The cover encloses the hot valve oven on top of a bench instrument and lifts straight off. In mm, x runs back, y left and z up from the case's front right corner at bench level.

- It stands on the lower covers: top z 389, sides y 0 and 229, front x 0. A screw head on the right one begins at y 7.7, and one on the left one ends at y 221.3.
- The rear panel fills x 407 to 408.5, up to z 471, threaded M3 at y/z 12/401, 217/401, 40/460 and 189/460.
- A sample mount at 200 °C sticks out through the front, y 82 to 100, z 414 to 427. Ahead of x -6 and behind x 8 it widens to y 114. A separate flush plate, y 59 to 101.5, z 390 to 451, fills in around it.
- The oven lies at x 10 to 174 and needs air from the right. Slots may be 4 mm wide at most.

Overall height is limited to 530 mm, weight to 2.6 kg. Ethanol is used for wiping. We make 500 a year.

Lifting straight off over a mount that sticks out means the front needs a notch open at the bottom. It runs from y 58 to 102.5 and up to z 452, which leaves 1 mm round the plate and 2.5 mm beside the hot mount. The front sheet and its lip, x -2 to 6, pass between the mount's wide ends, 4 mm behind the front one and barely 2 mm ahead of the rear one.

The cover is one DC01 sheet, punched, bent and powder coated. It has about 0.19 m² of metal: 0.19 × 1.5 × 7.85 = 2.2 kg. In 2 mm it would reach 3 kg, over the limit.

It is 85 mm high and stands 1 mm proud of the lower covers at each side. Lips of 8 mm turn in along the bottom, stiffen the long edges and rest on those covers. On the right they end at y 7 and on the left at y 222, just short of the screw heads. They also stop at x 403, so they pass 4 mm ahead of the rear panel on the way down.

Rear flanges of 20 mm lie outside the rear panel and take its four screws. The vents, 42 slots of 3.2 × 25.4 mm, are in the right side beside the oven.

The model, in FreeCAD:

```python
"""Top cover."""

import math

import FreeCAD as App
import Part
from FreeCAD import Vector

X, Y, Z = Vector(1, 0, 0), Vector(0, 1, 0), Vector(0, 0, 1)

DEPTH, WIDTH, HEIGHT = 410, 229, 474
T, BEND = 1.5, 1.5  # sheet, and its inner bend radius
CORNER = T + BEND
FLANGE = 20
EDGE = 12
WAIST = 389
BACK = DEPTH - 2 * T
COVER_FRONT, COVER_SIDE, COVER_LIP, LIP_END = -2, 1, 8, BACK - 4
PANEL_CLEAR = 4.2
SLOT_W, SLOT_H, SLOT_PITCH, ROW_PITCH = 3.2, 25.4, 6.35, 28.6
COVER_VENT_Z = 432.3
DOOR_VENT_X = 42.5
VENT_XS = (123, 245.7, 367.7)
NOTCH_Y, NOTCH_TOP = (58, 102.5), 452
SCREWS = {
    "top cover": [Vector(DEPTH, y, z) for side, z in ((40, HEIGHT - EDGE - 2), (EDGE, WAIST + EDGE)) for y in (side, WIDTH - side)],
}


def block(xs, ys, zs):
    return Part.makeBox(xs[1] - xs[0], ys[1] - ys[0], zs[1] - zs[0], Vector(xs[0], ys[0], zs[0]))


def about(middle, width):
    return middle - width / 2, middle + width / 2


def holes(places, d):
    return [Part.makeCylinder(d / 2, 3 * T, p - X * (2 * T), X) for p in places]


def vents(x, y, z, count):
    slots = []
    for column in range(count):
        for row in (-0.5, 0.5):
            middle = x + (column - (count - 1) / 2) * SLOT_PITCH
            slots.append(block(about(middle, SLOT_W), about(y, 4 * T), about(z + row * ROW_PITCH, SLOT_H)))
    return slots


SIDES = {"front": (0, 0), "rear": (0, 1), "right": (1, 0), "left": (1, 1), "bottom": (2, 0), "top": (2, 1)}


def fold(room, face, side, length, *span):
    """A bend from one face of a room to the next side, with a leg that ends at length, outside."""
    (i, a), (j, b) = SIDES[face], SIDES[side]
    axes, k = (X, Y, Z), 3 - i - j
    start, end = span or (room[k][0] + CORNER, room[k][1] - CORNER)
    inward, rise = axes[j] * (1 - 2 * b), axes[i] * (1 - 2 * a)
    origin = axes[i] * room[i][a] + axes[j] * room[j][b] + axes[k] * start

    def point(u, v):
        return origin + inward * u + rise * v

    outer, inner = (CORNER - r * math.sqrt(0.5) for r in (CORNER, BEND))
    profile = Part.Wire([
        Part.LineSegment(point(T, length), point(0, length)).toShape(),
        Part.LineSegment(point(0, length), point(0, CORNER)).toShape(),
        Part.Arc(point(0, CORNER), point(outer, outer), point(CORNER, 0)).toShape(),
        Part.LineSegment(point(CORNER, 0), point(CORNER, T)).toShape(),
        Part.Arc(point(CORNER, T), point(inner, inner), point(T, CORNER)).toShape(),
        Part.LineSegment(point(T, CORNER), point(T, length)).toShape(),
    ])
    return Part.Face(profile).extrude(axes[k] * (end - start))


def tray(room, face, **flanges):
    """A sheet on one face of a room, with flanges on the named sides: a length, or (length, from, to)."""
    flat = [list(span) for span in room]
    for side in flanges:
        j, b = SIDES[side]
        flat[j][b] += CORNER * (1 - 2 * b)
    i, a = SIDES[face]
    flat[i][1 - a] = flat[i][a] + T * (1 - 2 * a)
    parts = [block(*flat)]
    for side, size in flanges.items():
        parts.append(fold(room, face, side, *(size if isinstance(size, tuple) else [size])))
    return parts


room = (COVER_FRONT, DEPTH), (-COVER_SIDE, WIDTH + COVER_SIDE), (WAIST, HEIGHT)
skirt, flat = HEIGHT - WAIST - CORNER, (WAIST + CORNER + T, HEIGHT - CORNER - T)
last = skirt, COVER_FRONT + COVER_LIP + 0.5, DEPTH - CORNER  # the last bend starts behind the front lip
parts = tray(room, "top", front=skirt, right=skirt, left=last, rear=(FLANGE, FLANGE, WIDTH - FLANGE))
for side in ("right", "left"):
    parts.append(fold(room, side, "bottom", COVER_LIP, COVER_FRONT + CORNER, LIP_END))  # it passes well ahead of the rear panel
    parts.append(fold(room, side, "rear", FLANGE, *flat))
for span in ((COVER_LIP, NOTCH_Y[0]), (NOTCH_Y[1], WIDTH - COVER_LIP)):
    parts.append(fold(room, "front", "bottom", COVER_LIP, *span))
for y in (-COVER_SIDE, WIDTH + COVER_SIDE - T):  # the skirts close the corners, but for the bend reliefs
    parts.append(block((COVER_FRONT, DEPTH - CORNER), (y, y + T), flat))
    parts.append(block((COVER_FRONT + CORNER, DEPTH - CORNER), (y, y + T), (WAIST + CORNER, flat[0])))
parts.append(block((COVER_FRONT, COVER_FRONT + T), about(WIDTH / 2, WIDTH + 2 * (COVER_SIDE - T) - 0.6), flat))
cover = parts[0].multiFuse(parts[1:]).removeSplitter()

cuts = [block((COVER_FRONT, 0), NOTCH_Y, (WAIST, NOTCH_TOP))]
for x, count in ((DOOR_VENT_X, 10), (VENT_XS[0], 11)):
    cuts += vents(x, -COVER_SIDE, COVER_VENT_Z, count)
cuts += holes(SCREWS["top cover"], PANEL_CLEAR)

result = cover.cut(Part.makeCompound(cuts)).removeSplitter()
Part.show(result)
```
